A turning floor disc runs on ball casters round the rim of a concrete pit. This part is one quarter of what carries those casters and the fixed ring round the disc. Four make the circle, so 24 a year.

All radii are from the pit's centre. The pit wall is at 1,100 mm, and a step in the concrete reaches out to 1,200, 90 mm below the floor. Four casters per quarter stand at radius 1,130, at 11.25° and every 22.5° after that. Each has an M8 stud 9 mm long and a body 30 mm across flats. A curb, 12.7 mm thick, stands upright all along at a mean radius of 1,167. Both stand 60.3 mm below the floor.

A footstep puts 1.5 kN on one caster. The concrete is rough and not level, and the part must be set true before it is grouted and anchored.

Grout will support this part everywhere, so it needs little strength of its own. It has to hold threads and lie flat. A laser-cut arc of 9.5 mm S235 does both: the caster's 9 mm stud finds thread over its whole length, and about 20 mm remain below for grout.

The arc runs from radius 1,100, flush with the pit wall, to 1,180, which leaves nearly 7 mm outside the curb for a weld.

Three M10 threads at 4°, 45° and 86° take jack screws. Three points set a plane without rocking, and they lie near both ends and in the middle. Four 14 mm anchor holes sit at radius 1,145, each 66 mm from the nearest caster, so a socket fits over the anchor's nut. On the casters' radius they would be only 30 mm from the edge of the pit wall, where an M10 anchor can break the concrete away; even resin anchors need about 45 mm. At 1,145 they have that, and a socket 24 mm across still clears the curb by over 3 mm. The anchors must be resin ones approved for 45 mm from an edge. An M10 resin anchor takes a 12 mm hole in the concrete, and that drill has to pass through the frame once it is set true, which the usual 11 mm hole for M10 would prevent. The threads are masked when the frame is painted, after the curb is welded on.

The model, in CadQuery:

```python
"""Pit frame, drawn about the pit's centre. z = 0 is its underside, 69.9 mm below the floor."""

import math
import cadquery as cq

DECK = 9.53
RING_R = (1156, 1178)


def polar(radius, degrees, centre=(0, 0)):
    return centre[0] + radius * math.cos(math.radians(degrees)), centre[1] + radius * math.sin(math.radians(degrees))


PIT_FRAME_R = (1100, RING_R[1] + 2)
CASTER_R = 1130
ANCHOR_R, ANCHOR_HOLE = 1145, 14  # 45 from the pit wall's edge, for M10 resin anchors; their 12 drill goes through the frame
CASTERS, PIT_ANCHORS = ([polar(radius, start + 22.5 * k) for k in range(4)] for radius, start in ((CASTER_R, 11.25), (ANCHOR_R, 8)))
PIT_JACKS = [polar(CASTER_R, turn) for turn in (4, 45, 86)]
PIT_FRAME_CUTS = [(PIT_JACKS, 10), (CASTERS, 8), (PIT_ANCHORS, ANCHOR_HOLE)]


def quarter_ring(inside, outside):
    return (
        cq.Workplane("XY")
        .moveTo(inside, 0)
        .lineTo(outside, 0)
        .threePointArc(polar(outside, 45), (0, outside))
        .lineTo(0, inside)
        .threePointArc(polar(inside, 45), (inside, 0))
        .close()
    )


result = quarter_ring(*PIT_FRAME_R).extrude(DECK)
for points, diameter in PIT_FRAME_CUTS:
    result = result.cut(cq.Workplane("XY").pushPoints(points).circle(diameter / 2).extrude(DECK))
```
